Please design the pelvis of a 1 m soccer humanoid; we build one. Datum: middle of its top face, x left, y back, z up.

The trunk's 100 mm tube stands on the top at the centre. Its seat ring takes four M2.5 on an 87 mm circle, at 45°. An M3 eye screw at the centre pulls up with 64 N. Five cables a leg pass down about 30 mm from the centre.

At x ±85 a yaw servo hangs, horn face at z −49. Its back flange lies 46.5 mm above that, with M2.5 at x ±17.3 from the axis, y −6 and 38. Its 29 mm wide cap (y −14 to 45.5) rises 4 mm further; its case reaches y 51.

Below each servo a 61 mm bearing has its upper face at z −59.5. Its housing takes six M3 on a 68 mm circle, from 30°. Diagonal end braces, 115 mm long in y, take M2.5 at x ±116, z −6 and −54.

A kick tilts one bearing with 48 N m.

The kick twists the part from hip to hip, which calls for a closed section. I saw 240 mm of 120 × 60 × 2.5 tube in 6061-T6 and mill it from four sides; one piece doesn't justify a casting or a weldment. The 2.5 mm wall fits exactly between the top face and the servo's flange. Inside, 115 mm of depth takes the case and the braces.

The length leaves 5.6 mm beyond the axis of the outermost housing screw. A recess 0.5 mm deep in the floor locates each bearing's outer ring, round a 57 mm hole; there the floor stays whole, as it carries the 48 N m.

Elsewhere I cut triangles with bars about 5 mm wide. Eight spokes on top carry the eye screw to the seat ring's circle, and the cables pass between them. The servo caps get windows with 0.2 mm of play. Front and back have brace holes in all four corners, so that a brace fits either way round.

The model, in build123d:

```python
"""Pelvis."""

import math
from types import SimpleNamespace
from build123d import *

CLEAR = {2: 2.2, 2.5: 2.7, 3: 3.4}
CORNER = 3.2  # inside corners of milled windows
BAR = 5  # bars of the lattices
EX106 = SimpleNamespace(body=29, wide=40.2, head=14, tail=45.5, toe=51.1, front=16, back=46.5, deep=50.5, flange=4, across=34.6, rows=(6, -16, -38), screw=2.5, horn=28, horn_t=4, pilot=10, pcd=22, socket=-27, sync=(-10, -34))
SERVO_PLAY = 0.2  # round a servo's cap in its slot
HIP_X = 85
PELVIS_L, PELVIS_D, PELVIS_H, PELVIS_WALL = 240, 120, 60, 2.5
BRACE_X, BRACE_RISE, BRACE_GUSSET = PELVIS_L / 2 - 4, 24, 10  # its screws, from the pelvis's middle, and the lattice's corner round the upper one
RAU5005 = SimpleNamespace(bore=50, outside=61, width=5, land=55.5)  # crossed rollers, which bear a tilting moment of 95 N m
BEARING_SINK, FLOOR_HOLE = 0.5, 57  # the outer ring's recess in the pelvis's floor
HOUSING_D = 76
HOUSING_PCD = 68
YAW_SCREWS = 6
RING_PCD = 87
STAR_R = 43  # the spokes that carry an eye screw
BOTH = (1, -1)


def circle_of(pcd, count=4, start=45):
    return [(pcd / 2 * math.cos(a), pcd / 2 * math.sin(a)) for a in (math.radians(start + k * 360 / count) for k in range(count))]


def corners_of(x, y):
    return [(a * x, b * y) for a in BOTH for b in BOTH]


def flange_holes(servo, middle=False):
    """Across and along a servo's flange."""
    return [(e * servo.across / 2, row) for row in (servo.rows if middle else servo.rows[::2]) for e in BOTH]


def box_cell(x0, x1, y0, y1):
    return [(x0, y0), (x1, y0), (x1, y1), (x0, y1)]


def braced(xs, ys):
    """The cells of a grid, each split by a diagonal; the diagonals form diamonds."""
    cells = []
    for i, (x0, x1) in enumerate(zip(xs, xs[1:])):
        for j, (y0, y1) in enumerate(zip(ys, ys[1:])):
            a, b, c, d = box_cell(x0, x1, y0, y1)
            cells += [[a, b, d], [b, c, d]] if (i + j) % 2 else [[a, b, c], [a, c, d]]
    return cells


def star(radius):
    rim = circle_of(2 * radius, 8, 0)
    return [[(0, 0), rim[k - 1], rim[k]] for k in range(8)]


def mirrored(cells, x=True, y=False):
    return [[(a * u, b * v) for u, v in cell] for cell in cells for a in BOTH[:1 + x] for b in BOTH[:1 + y]]


def inset(cell, by):
    """A convex cell drawn in all round, anticlockwise."""
    points = [Vector(*p) for p in cell]
    if (points[1] - points[0]).cross(points[2] - points[1]).Z < 0:
        points.reverse()
    normals = [Vector(0, 0, 1).cross(p - points[k - 1]).normalized() for k, p in enumerate(points)]
    return [p + (a + b) * (by / (1 + a.dot(b))) for p, a, b in zip(points, normals, normals[1:] + normals[:1])]


def windows(cells, bar=BAR, corner=CORNER):
    """Lattice openings: each cell less half a bar all round, with round corners."""
    with BuildSketch() as openings:
        for cell in cells:
            Polygon(*inset(cell, bar / 2), align=None)
        fillet(openings.vertices(), corner)
    return openings.sketch


def holes(points, d):
    with BuildSketch() as drilled:
        with Locations(*points):
            Circle(d / 2)
    return drilled.sketch


def together(*sketches):
    return Sketch([face for sketch in sketches for face in sketch.faces()])


def cap_cell(servo, open_by=0):
    """The room of a servo's cap, across and toward its tail."""
    half = servo.body / 2 + SERVO_PLAY
    return box_cell(-half, half, -servo.head - SERVO_PLAY - open_by, servo.tail + SERVO_PLAY)


def square_tube(width, height, wall):
    with BuildSketch() as profile:
        Rectangle(width, height)
        Rectangle(width - 2 * wall, height - 2 * wall, mode=Mode.SUBTRACT)
    return profile.sketch


def pelvis_top():
    """Windows and screw holes for the yaw servos' back flanges, spokes for the eye screw, and threads for the seat ring."""
    edge, end, inner = PELVIS_D / 2 - PELVIS_WALL, PELVIS_L / 2 - 2, HIP_X - 22
    caps = mirrored([[(HIP_X + across, along) for across, along in cap_cell(EX106)]])
    beside_ring = mirrored([[(inner, 9), (inner, edge), (9, edge)]], True, True)
    ahead = mirrored([*braced([inner, end], [-edge, -17]), box_cell(HIP_X + 19, end, -17, edge)])
    flange = [(e * HIP_X + across, -along) for e in BOTH for across, along in flange_holes(EX106)]
    return together(windows(caps, 0), windows(star(STAR_R) + beside_ring + ahead), holes(flange, CLEAR[2.5]), holes(circle_of(RING_PCD), 2.5), holes([(0, 0)], CLEAR[3]))


HOUSING_BOLTS = circle_of(HOUSING_PCD, YAW_SCREWS, 30)
HIPS = [(e * HIP_X, 0) for e in BOTH]


def pelvis_bottom():
    """The yaw bearings' outer rings bear round the two large holes; there the floor stays whole."""
    edge, inner, end = PELVIS_D / 2 - PELVIS_WALL, HIP_X - HOUSING_D / 2, PELVIS_L / 2 - 2
    diamond = [[(inner + 2, 0), (0, edge), (-inner - 2, 0), (0, -edge)]]
    rest = mirrored([[(inner + 2, 0), (HIP_X - 20, edge), (0, edge)], [(end - 3, 28), (end - 3, edge), (HIP_X + 8, edge)]], True, True)
    return together(windows(diamond + rest), holes(HIPS, FLOOR_HOLE), holes([(hip + x, y) for hip, _ in HIPS for x, y in HOUSING_BOLTS], 3))


def bearing_recesses():
    return Plane.XY.offset(-PELVIS_H) * holes(HIPS, RAU5005.outside + 0.04)


def pelvis_front():
    """A lattice, with a screw hole in each corner, so that a brace goes in either way round."""
    end, low, top = PELVIS_L / 2 - 2, -PELVIS_H + PELVIS_WALL, -PELVIS_WALL
    outer = [(end, low), (end, top - BRACE_GUSSET), (end - BRACE_GUSSET, top), (end / 2, top)]
    cells = mirrored([*braced([0, end / 2, end], [low, top])[:-1], outer])
    return Plane.XZ * together(windows(cells, 4), holes([(x, z - PELVIS_H / 2) for x, z in corners_of(BRACE_X, BRACE_RISE)], CLEAR[2.5]))


with BuildPart() as pelvis:
    extrude(Plane.YZ * Pos(0, -PELVIS_H / 2) * square_tube(PELVIS_D, PELVIS_H, PELVIS_WALL), amount=PELVIS_L / 2, both=True)
    extrude(pelvis_top(), amount=-PELVIS_H / 2, mode=Mode.SUBTRACT)
    extrude(Plane.XY.offset(-PELVIS_H) * pelvis_bottom(), amount=PELVIS_H / 2, mode=Mode.SUBTRACT)
    extrude(bearing_recesses(), amount=BEARING_SINK, mode=Mode.SUBTRACT)
    extrude(pelvis_front(), amount=PELVIS_D, both=True, mode=Mode.SUBTRACT)

result = pelvis.part
```
